A small gearmotor turning at 300 rpm has to drive a massage tool's crank at about 140 rpm, through a brass gear of module 1 with 36 teeth and a 20° pressure angle, its centre 26.5 mm from the motor's. The gear wanted here goes on the motor's 6 mm shaft, which has a flat 0.5 mm deep, and runs between two plates 12 mm apart. It passes 0.5 Nm steadily and 1.2 Nm at peaks, starts and stops many times a day, and 200 are made a year.

The ratio asks for 36 × 140 / 300 = 16.8 teeth. Seventeen fits the 26.5 mm centres exactly, gives 142 rpm, and is practically free of undercut at 20°.

Each of its teeth works about twice as often as the brass gear's, so it is C45 steel, turned and hobbed. At 1.2 Nm the tooth force is 1.2 / 0.0085 = 141 N. On a 5 mm face that is about 95 MPa at the root.

The teeth are thinned by 0.1 mm for backlash, so small errors in the centres don't bind them.

A 13 mm hub, 6 mm long, carries an M3 set screw that bears on the shaft's flat. With 3.5 mm of hub wall and the flat's 0.5 mm, a 4 mm screw ends flush. Hub and teeth together are 11 mm long, which leaves 1 mm between the plates. The hub is slimmer than the 14.5 mm root circle, so the hob runs out freely.

The model, in build123d:

```python
"""Pinion."""

import math
from collections import namedtuple
from dataclasses import dataclass
from functools import cache
from build123d import *

GAP = 1  # between a housing and what turns in front of it
PITCH = {2: 0.4, 2.5: 0.45, 3: 0.5, 4: 0.7, 5: 0.8, 6: 1, 8: 1.25, 12: 1.75, 22: 1}
CORE = {2: 1.6, 2.5: 2.05, 3: 2.5, 4: 3.3, 5: 4.2, 6: 5, 8: 6.8, 12: 10.2}
REAM_STOCK, REAM_ROOM = 0.2, 1  # the drill before a reamer is so much smaller, and in a blind hole goes so much deeper
FLANGE = 3  # of bearing plate and motor case
LIP = 1.5  # behind a bearing
WAVE_SPRING = 1
BOARD = 1.6
ENCODER_ROOM = 7  # between brake and board
BOARD_POST = 4.2
BRIDGE_H = 12
RATIO, EFFICIENCY = 100, 0.75
WRIST_BUS = 3.5


@dataclass(frozen=True)
class Drive:
    """One size of cartridge. Its z is the joint's axis, with 0 at the gear's face and the output toward +z."""

    name: str
    size: int  # of the strain-wave gear
    gear_d: float
    gear_l: float
    race_l: float  # crossed roller bearing
    flex_d: float
    cam_l: float  # wave generator
    bolts: tuple  # gear to housing: circle, count, thread, length, recess of the heads
    seat_l: float  # the housing's tapped flange
    output_d: float
    pilot_d: float
    output_bolts: tuple  # circle, count, thread
    dowel: float
    bearing: tuple  # number, bore, outside, width, rim of the inner ring, bore of the outer ring
    shaft_bore: float
    rotor: tuple  # bore, outside, length
    stator: tuple  # outside, length
    case_d: float
    skirt_bore: float
    brake: tuple  # outside, length, screw circle, screw length
    post_circle: float
    screw: float  # of brake, board and cap
    tube: tuple  # outside, bore
    tube_bearing: tuple
    motor: tuple  # watts, continuous N m
    gear_limits: tuple  # N m: for the average torque, for repeated peaks
    holding: float  # N m of the brake
    bus: float  # diameter of the cable in its tube
    socket_circle: float  # on the board

    @property
    def rated(self):
        """What motor and gear keep up at the joint."""
        return min(int(self.motor[1] * RATIO * EFFICIENCY), self.gear_limits[0])

    @property
    def relief(self):
        """Width of the two slots across the skirt."""
        return round(self.post_circle / math.sqrt(2) - 2 * BOARD_POST)

    @property
    def seat(self):
        return -self.gear_l - 2 * FLANGE

    @property
    def front_bearing(self):
        return -self.gear_l - LIP - self.bearing[3]

    @property
    def stator_end(self):
        return self.front_bearing - 1 - self.stator[1]

    @property
    def rear_bearing(self):
        return self.stator_end - 1 - self.bearing[3]

    @property
    def brake_face(self):
        return self.rear_bearing - WAVE_SPRING - LIP

    @property
    def brake_end(self):
        return self.brake_face - self.brake[1]

    @property
    def board_face(self):
        return self.brake_end - ENCODER_ROOM

    @property
    def board_top(self):
        return self.board_face - BOARD

    @property
    def tube_end(self):
        return self.board_top - BRIDGE_H

    @property
    def bush_d(self):
        return self.tube[1] + 2

    @property
    def bend(self):
        """The radius that the saddle gives the bus."""
        return math.ceil(3 * self.bus)


SMALL = Drive("Small", 17, 66, 22, 11, 43, 7, (60, 6, 3, 30, 3.5), 8, 44, 18, (25, 6, 3), 3, (6803, 17, 26, 5, 19.9, 23.1), 14, (20, 30, 10), (50, 16), 53, 41, (39, 10, 33, 12), 47, 2.5, (13, 10), (6801, 12, 21, 5, 14.9, 18.1), (100, 0.3), (27, 37), 0.3, WRIST_BUS, 44)


@dataclass(frozen=True)
class Tee:
    """A barrel round a cartridge, in the cartridge's coordinates, with a branch along +x."""

    drive: Drive
    barrel: float
    wall: float
    offset: float  # from the gear's face to the branch's axis
    length: float  # from the gear's face to the cap's
    taper: tuple  # length, diameter of the cap's face, edge radius
    recess: tuple  # in the cap's face: diameter, depth
    slant: tuple  # the cap's length on the axis, angle of its seam
    branch: tuple  # diameter, length, blend
    radial: tuple  # screws round the branch: count, thread, length
    spacer: float  # between board and cap
    scallops: tuple  # angles, depth
    mouth: tuple  # takes the cap's lip: length, width, off the axis, width of the gasket round it


WRIST_TEE = Tee(SMALL, 74, 4, 48, 110, (30, 62, 4), (42, 1.5), (33, 33), (70, 82, 8), (4, 3, 8), 28, ((0, 180), 4), (77, 67, 1.5, 2))
SLEEVE_L = 44
TOOL_FLANGE = (63, 11, 50, 31.5, 6)  # ISO 9409-1-50-4-M6: outside, thickness, circle, bore, its depth
SENSOR = (64, 20)
ANCHOR_T = 3
Gear = namedtuple("Gear", "teeth bore hub")
PINION = Gear(17, 6, 13)
SET_SCREW = (3, 4)
MODULE, GEAR_W, GEAR_HUB, GEAR_ROOM, BACKLASH = 1, 5, 6, 12, 0.1
Bore = namedtuple("Bore", "at along d depth kind sink", defaults=("drill", 0))  # kinds: drill, blind, ream, blind ream, tap, blind tap


def sin(degrees):
    return math.sin(math.radians(degrees))


def cos(degrees):
    return math.cos(math.radians(degrees))


def polar(d, angle, z=0):
    return (d / 2 * cos(angle), d / 2 * sin(angle), z)


def rod(d, z0, z1, at=Plane.XY):
    return Solid.make_cylinder(d / 2, abs(z1 - z0), at.offset(min(z0, z1)))


def disc(d, z0, z1, mode=Mode.ADD):
    add(rod(d, z0, z1), mode=mode)


def drill(bores):
    """Cuts a table of holes. A blind thread has its core hole three pitches deeper."""
    tools = []
    for b in bores:
        at = Plane(b.at, z_dir=b.along)
        tools.append(rod(b.d, 0, b.depth, at))
        if b.kind == "blind tap":
            tools.append(rod(CORE[b.d], b.depth, b.depth + 3 * PITCH[b.d], at))
        if b.kind == "blind ream":
            tools.append(rod(b.d - REAM_STOCK, b.depth, b.depth + REAM_ROOM, at))
        if b.sink:
            tools.append(Solid.make_cone(b.sink / 2, b.d / 2, (b.sink - b.d) / 2, at))
    add(tools, mode=Mode.SUBTRACT)


SLEEVE_END = WRIST_TEE.branch[1] + SLEEVE_L  # the face of the last gear
FLANGE_FACE = SLEEVE_END + GAP + TOOL_FLANGE[1]
SENSOR_TOP = FLANGE_FACE + ANCHOR_T
PLATE_TOP = SENSOR_TOP + SENSOR[1]
MOTOR_PLATE_UNDER = PLATE_TOP - GEAR_ROOM
GEAR_TOP = MOTOR_PLATE_UNDER + 0.5
GEAR_FACE = GEAR_TOP + GEAR_HUB


def set_screw_hole(g):
    return Bore(polar(g.hub, 0, GEAR_TOP + GEAR_HUB / 2), (-1, 0, 0), SET_SCREW[0], (g.hub - g.bore) / 2 + 0.5, "tap")


@cache
def make_gear(g):
    """Involute, 20 degrees, with a tooth on +x."""
    pitch = MODULE * g.teeth / 2
    base, root, tip = pitch * cos(20), pitch - 1.25 * MODULE, pitch + MODULE
    involute = lambda r: math.degrees(math.tan(a := math.acos(base / r)) - a)
    half = lambda r: 90 / g.teeth - math.degrees(BACKLASH / 2 / pitch) + involute(pitch) - involute(max(r, base))
    radii = [base + (tip - base) * k / 3 for k in range(4)]
    with BuildPart() as part:
        with BuildSketch(Plane.XY.offset(GEAR_FACE)):
            with BuildLine():
                for a in (k * 360 / g.teeth for k in range(g.teeth)):
                    for way in (-1, 1):
                        Line(polar(2 * root, a + way * half(root)), polar(2 * base, a + way * half(base)))
                        Spline([polar(2 * r, a + way * half(r)) for r in radii])
                    ThreePointArc(polar(2 * tip, a - half(tip)), polar(2 * tip, a), polar(2 * tip, a + half(tip)))
                    ThreePointArc(polar(2 * root, a + half(root)), polar(2 * root, a + 180 / g.teeth), polar(2 * root, a + 360 / g.teeth - half(root)))
            make_face()
        extrude(amount=GEAR_W)
        disc(g.hub, GEAR_TOP, GEAR_FACE)
        disc(g.bore, GEAR_TOP, GEAR_FACE + GEAR_W, Mode.SUBTRACT)
        drill([set_screw_hole(g)])
    return part.part


result = make_gear(PINION)
```
